100 robots a year each need a tank for 5 litres of cold tap water, set between two rails 192 mm apart. Lengths run forward from the chassis's rear wall on its centre line, heights from the seat: the tank rests on shelves from 0 to 36 and from 160 to 183 mm, and must end before 256. The lid's underside is at height 151, but a stop button hangs down to 109 as far forward as 93. A filler neck with a 67 mm spigot is welded on at 190 mm forward, 41 left, with its seat at height 142; a suction tube and a level switch enter from above through 16 mm holes at (83, 65 left) and (67, 38 left), and both need about 35 mm of height over the tank.

Five litres have to fit under two ceilings, so the tank gets a step. The front part rises to 142 mm. The rear part stops at 102 mm, under the button, and gives the suction tube and level switch their height.

Outside it is 249 mm long and 184 mm wide, which leaves 4 mm to each rail. With 3.5 mm walls the side view inside is 28,400 mm², and times 177 mm that makes 5.0 litres. This is brimful, with no air space.

I mould it rotationally in HDPE. It comes out as one closed hollow without a seam to leak, from a cheap mould, and HDPE takes the welded neck. The process wants even walls and round edges, so all outer edges have a radius of 10 mm or more.

All three openings are cut afterwards, and all lie in the top: 67.2 mm for the neck and two of 16 mm. The two small ones lie about 36 mm below the full level, so their joints must seal.

CAD program (build123d, mm):

```python
"""Tank. x points to the tail, y to the right and z up, from the floor under the rear axle.
The chassis's rear wall lies at x = 53, and the tank's seat at z = 286.35."""

from build123d import *

NOSE_Z = 280
FILLER = (-137, -41)
TANK_X, TANK_STEP_X, TANK_HALF, TANK_TOPS, TANK_WALL, TANK_R, NECK_SPIGOT_D = (-202, 47), -56, 92, (428, 388), 3.5, 10, 67
OUTLET_AT, LEVEL_AT, TANK_PORT_D, TANK_HOLE_D = (-30, -65), (-14, -38), 16, NECK_SPIGOT_D + 0.2  # both ports lie in the top, and the suction tube ends there in a coupling that shuts on both sides, so the tank lifts out without spilling


def inset(points, by):
    """The anticlockwise polygon with each side moved in by that much."""
    out = []
    for a, b, c in zip(points[-1:] + points, points, points[1:] + points[:1]):
        u, v = (Vector(b) - Vector(a)).normalized(), (Vector(c) - Vector(b)).normalized()
        step = (u + v).rotate(Axis.Z, 90) * (by / (1 + u.dot(v)))
        out.append((b[0] + step.X, b[1] + step.Y))
    return out


def rounded(points, radius=0):
    """A polygon with round corners; a third number is that corner's own radius."""
    with BuildSketch() as sketch:
        corners = [p[:2] for p in points]
        turn = sum(a[0] * b[1] - a[1] * b[0] for a, b in zip(corners, corners[1:] + corners[:1]))
        Polygon(*(corners if turn > 0 else corners[::-1]), align=None)
        for p in points:
            if r := p[2] if len(p) > 2 else radius:
                fillet(sketch.vertices().sort_by_distance((*p[:2], 0))[0], r)
    return sketch.sketch


def rod(d, start, way, length):
    return Solid.make_cylinder(d / 2, length, Plane(start, z_dir=way))


Z = Vector(0, 0, 1)
RAIL_Z = NOSE_Z + 6.35  # the tank's seat, level with the undersides of the rails


def drilled(places, d, z, depth):
    """Upright cutters from z downward."""
    return [rod(d, (x, y, z), -Z, depth) for x, y in places]


def tank_body(depth):
    (front, back), (high, low) = TANK_X, TANK_TOPS
    outline = inset([(front, RAIL_Z), (back, RAIL_Z), (back, low), (TANK_STEP_X, low), (TANK_STEP_X, high), (front, high)], depth)
    radii = [TANK_R + 2 - depth] * 3 + [TANK_R + depth] + [TANK_R + 2 - depth] * 2
    with BuildPart() as body:
        with BuildSketch(Plane.XZ):
            add(rounded([(*p, r) for p, r in zip(outline, radii)]))
        extrude(amount=TANK_HALF - depth, both=True)
        fillet(body.edges().group_by(Axis.Y)[0] + body.edges().group_by(Axis.Y)[-1], TANK_R - depth)
    return body.part


with BuildPart() as tank:
    add(tank_body(0))
    add(tank_body(TANK_WALL), mode=Mode.SUBTRACT)
    add([rod(TANK_HOLE_D, (*FILLER, TANK_TOPS[0]), -Z, 8), *drilled([OUTLET_AT, LEVEL_AT], TANK_PORT_D, TANK_TOPS[1], 8)], mode=Mode.SUBTRACT)

result = tank.part
```
